The pilot of a toy quadcopter steers with the tips of the thumbs, and this is the piece they rest on. Heights are measured from the stick's pivot.
- It sits on an ABS stem, 5.2 mm in diameter, that ends at 17.2 mm. The stem has a blind hole 3.05 mm wide and 4.2 mm deep.
- The stick tilts 25° each way. The deck lies at 10.3 mm, with a raised ring to 11.4 mm out to 11.1 mm from the axis. Neither may be touched by this piece. The stick has two such axes and can tilt on both at once: in the corners it leans up to 30.7°, where the stem meets the ring's inner edge, 9.8 mm from the axis.
- Thumb force is about 0.7 N sideways; the thumb must not slip. No sharp edges, for children's hands.
- It is fitted last, from above, and must not come off again.
- Overall height of the transmitter leaves room up to 26 mm.
- Yearly need: 400,000.

A disc 14.5 mm across gives a child's thumb a full rest. Tilted by 25° on one axis, its lowest edge is at 17.5 × cos 25° − 6.55 × sin 25° = 13.1 mm, which leaves 2.8 mm over the deck. The corners are tighter: at 30.7° the edge is at 17.5 × cos 30.7° − 6.55 × sin 30.7° = 11.7 mm, and the rounded rim reaches 0.1 mm lower, which leaves 1.3 mm.

Twelve nubs on a ring of 5.9 mm radius stand about 0.3 mm above the slightly domed top and stop the thumb slipping. They are parts of small spheres, so nothing is sharp.

A 3 mm peg, 3.8 mm long and chamfered at its end, goes into the stem's hole. It has 0.05 mm of play for cement, and 0.4 mm stays free below it for the surplus. ABS bonds to the ABS stem, so the joint needs no clip.

The rim is widest 1 mm above its underside. The injection mould parts on that line, so both halves draw freely and the parting falls on a rounded edge.

The model, in CadQuery:

```python
"""Thumb cap."""

import cadquery as cq

STEM_D, THUMB_D, THUMB_Z, THUMB_T, THUMB_WIDEST = 5.2, 14.5, 17.2, 2.4, 1
NUBS, NUB_R, NUB_RING, NUB_Z = 12, 0.7, 5.9, 1.45
PEG_D = 3
PEG_L = 3.8

rim = THUMB_D / 2
dome_drop = THUMB_T - 1.7
dome_r = ((rim - 0.6) ** 2 + dome_drop**2) / (2 * dome_drop)  # level at the axis

cap = (
    cq.Workplane("XZ", origin=(0, 0, THUMB_Z))
    .moveTo(0, 0)
    .lineTo(STEM_D / 2 + 0.4, 0)
    .lineTo(rim - 0.7, 0.3)
    .radiusArc((rim, THUMB_WIDEST), -0.72)
    .radiusArc((rim - 0.6, 1.7), -0.74)
    .radiusArc((0, THUMB_T), -dome_r)
    .close()
    .revolve(360, (0, 0, 0), (0, 1, 0))
)

# grip nubs
nubs = (
    cq.Workplane("XY", origin=(0, 0, THUMB_Z + NUB_Z))
    .polarArray(NUB_RING, 180 / NUBS, 360, NUBS)
    .sphere(NUB_R)
)

peg = cq.Workplane("XY", origin=(0, 0, THUMB_Z)).circle(PEG_D / 2).extrude(-PEG_L)

result = cap.union(nubs).union(peg).faces("<Z").edges().chamfer(0.3)
```
